This compound gear takes the drive from a small motor's pinion to the next wheel in a sealed gear case. Heights are from the motor's mounting face. The nylon pinion has 11 teeth of module 0.5, shifted +0.35, from 2.5 to 6.4 mm, at 13.75 mm centres. The nylon wheel has 45 teeth of module 0.6, shifted -0.35, from 6.6 to 10.6 mm, at 17.1 mm centres. The gear must turn 4:1 slower than the motor, on a fixed 2 mm steel pin between bosses at 2.8 and 11.2 mm. The motor runs at 5,200 rpm and stalls at 0.017 N m. The yearly need is 80,000.

Both partners are nylon, so I choose acetal; unlike plastics wear each other less. At this volume the gear is moulded in one piece.

The ratio and centres call for 44 teeth of module 0.5 below and 12 of module 0.6 above. A 12-tooth pinion would be undercut, so it is shifted +0.35; the large wheel takes -0.35 to match the motor's pinion. Both pairs keep standard centres. Each gear's teeth are thinned by 0.1 module for backlash.

The wheel is 3 mm thick and the pinion 5, from 3 to 11 mm, leaving 0.2 at each boss. At stall the pinion carries 0.068 / 0.0036 = 19 N. Over 4 mm of contact, with a form factor of 0.3, that is about 26 MPa.

A ring recess 1.2 mm deep leaves a 1.8 mm web, so the wheel cools more evenly. The bore is 2.1 mm for free running.

The model, in build123d:

```python
"""First gear."""

import math
from build123d import *

DRAFT = 0.6
FIRST_WHEEL = (44, 0.5)
FIRST_PINION = (12, 0.6)
SHIFT, BACKLASH = 0.35, 0.2  # in modules
FIRST_LEVELS = (3, 6, 11)
PIN_D = 2


def sin(a):
    return math.sin(math.radians(a))


def cos(a):
    return math.cos(math.radians(a))


def polar(at, r, angle):
    return at[0] + r * cos(angle), at[1] + r * sin(angle)


def outline(*points):
    """A sketch through corners (x, y) or (x, y, radius)."""
    with BuildSketch() as sketch:
        Polygon(*[p[:2] for p in points], align=None)
        for x, y, r in [p for p in points if len(p) > 2 and p[2]]:
            fillet(sketch.vertices().sort_by_distance((x, y, 0))[0], r)
    return sketch.face()


def discs(points, d):
    with BuildSketch() as sketch:
        with Locations(*points):
            Circle(d / 2)
    return list(sketch.faces())


def disc(d, at=(0, 0)):
    return discs([at], d)[0]


def gear(size, shift):
    """Involute teeth of 20 degrees, the first on +x."""
    teeth, m = size
    pitch = teeth * m / 2
    base, tip, root = pitch * cos(20), pitch + m * (0.95 + shift), pitch - m * (1.25 - shift)
    involute = lambda r: math.degrees(math.tan(math.acos(base / r)) - math.acos(base / r))
    half = lambda r: math.degrees((math.pi / 2 + 2 * shift * sin(20) / cos(20) - BACKLASH / 2) / teeth) + involute(pitch) - involute(max(r, base))
    flank = (root, (max(root, base) + tip) / 2, tip)
    at = lambda k, r, way: polar((0, 0), r, k * 360 / teeth + way * half(r))
    tooth = lambda k: [Edge.make_three_point_arc(*[at(k, r, -1) for r in flank]), Edge.make_line(at(k, tip, -1), at(k, tip, 1)),
                       Edge.make_three_point_arc(*[at(k, r, 1) for r in flank[::-1]]), Edge.make_line(at(k, root, 1), at(k + 1, root, -1))]
    with BuildSketch() as sketch:
        add(Face(Wire([edge for k in range(teeth) for edge in tooth(k)])))
    return sketch.face()


def rise(faces, z0, z1, angle=DRAFT, mode=Mode.ADD, on=Plane.XY):
    """Extrudes sketches from z0 to z1; their sides lean in toward z1 by the draft."""
    start = Plane(on.origin + on.z_dir * z0, on.x_dir, on.z_dir)
    way = on.z_dir * math.copysign(1, z1 - z0)
    solids = []
    for face in faces if isinstance(faces, list) else [faces]:
        solid = extrude(start.location * face, abs(z1 - z0), dir=way, mode=Mode.PRIVATE).solid()
        sides = [f for f in solid.faces() if abs(f.normal_at().dot(way)) < 0.5]
        solids.append(solid.draft(sides, Plane(start.origin, z_dir=way), angle) if angle else solid)
    add(solids, mode=mode)


def sink(faces, z0, z1, angle=DRAFT, on=Plane.XY):
    """A pocket that opens at z0."""
    rise(faces, z0, z1, angle, Mode.SUBTRACT, on)


def prism(faces, z0, z1, on=Plane.XY):
    rise(faces, z0, z1, 0, on=on)


def pierce(faces, z0, z1, on=Plane.XY):
    sink(faces, z0, z1, 0, on)


def turned(*profile, at=((0, 0),), mode=Mode.ADD, bearings=None):
    """Revolves a profile (r, z) about upright axes, all round or between two bearings."""
    a0, a1 = bearings or (180, 540)
    solid = revolve(Rot(Z=a0 + 180) * Plane.XZ.location * outline(*profile), Axis.Z, a1 - a0, mode=Mode.PRIVATE).solid()
    add([Pos(*p) * solid for p in at], mode=mode)


low, middle, top = FIRST_LEVELS
with BuildPart() as wheel:
    prism(gear(FIRST_WHEEL, -SHIFT), low, middle)
    prism(gear(FIRST_PINION, SHIFT), middle, top)
    turned((4.6, low), (8.8, low), (8.6, low + 1.2), (4.8, low + 1.2), mode=Mode.SUBTRACT)
    pierce(disc(PIN_D + 0.1), low, top)

result = wheel.part
```
